- Holds a small servo motor upright over a belt drive in a robot arm, and lets the belt be tightened.
- Datum: the motor's axis; x runs along the belt.
- Motor: 40 or 42 mm square flange on top, 30 mm centring spigot 2.5 mm high, four M4 threads on a 46 mm circle at 45°. The shaft points down through the plate.
- Below: four posts with M4 threads at x = ±20, y = ±42.
- The motor must shift 2 mm each way along x and then stay put.
- Belt load on the motor's shaft, with pretension: up to 500 N, acting 24 mm below the plate.
- Room: x = ±31, since another motor stands beside it; y = ±52, between the cover's screw tabs.
- Inside a closed, dry cover.
- The motor runs on 200 V and is earthed through the plate and its posts.
- 80 a year.

Belt tension needs the motor to slide, so the four post holes are slots with 4 mm between centres, which gives the 2 mm each way. Friction then holds the pull: four M4 screws at 2.5 kN and a friction of 0.15 make 1,500 N against 500. A head alone would stand on only 7 mm² beside its slot, at 370 MPa, and sink into the aluminium. So each screw needs a 9 mm washer, which makes that 25 mm² and 100 MPa.

The pull also tips the motor by 500 × 24 = 12 N m. Over posts 40 mm apart that is 150 N on each, which a 6 mm plate carries easily.

The plate is 56 × 98 mm with 5 mm corners. Shifted by 2 mm it reaches x = ±30, inside the room. At the slots' ends 3.7 mm of metal is left.

A 30 mm bore centres the spigot, and four 4.5 mm holes take the motor's screws from below. That bore needs a closer fit than a laser cut gives, so the plate is milled from 6061 flat bar, then tumbled. It stays bare, because the motor is earthed through it.

CAD program (build123d, mm):

```python
"""Motor plate."""

from build123d import *

MOTOR_PLATE, POST_PITCH, SERVO_PCD = (56, 98, 6), (40, 84), 46
CLEAR = {3: 3.4, 4: 4.5, 5: 5.5, 6: 6.6, 8: 9, 10: 11, 12: 13.5, 16: 17.5}  # ISO 273 medium
CUT = Mode.SUBTRACT
SERVO_PILOT, TENSION_TRAVEL = 30, 4  # bore for the motor's spigot; slots, between end centres

with BuildPart() as part:
    with BuildSketch():
        RectangleRounded(*MOTOR_PLATE[:2], 5)
        Circle(SERVO_PILOT / 2, mode=CUT)
        with PolarLocations(SERVO_PCD / 2, 4, 45):
            Circle(CLEAR[4] / 2, mode=CUT)
        with GridLocations(*POST_PITCH, 2, 2):
            SlotCenterToCenter(TENSION_TRAVEL, CLEAR[4], mode=CUT)
    extrude(amount=MOTOR_PLATE[2])

result = part.part
```
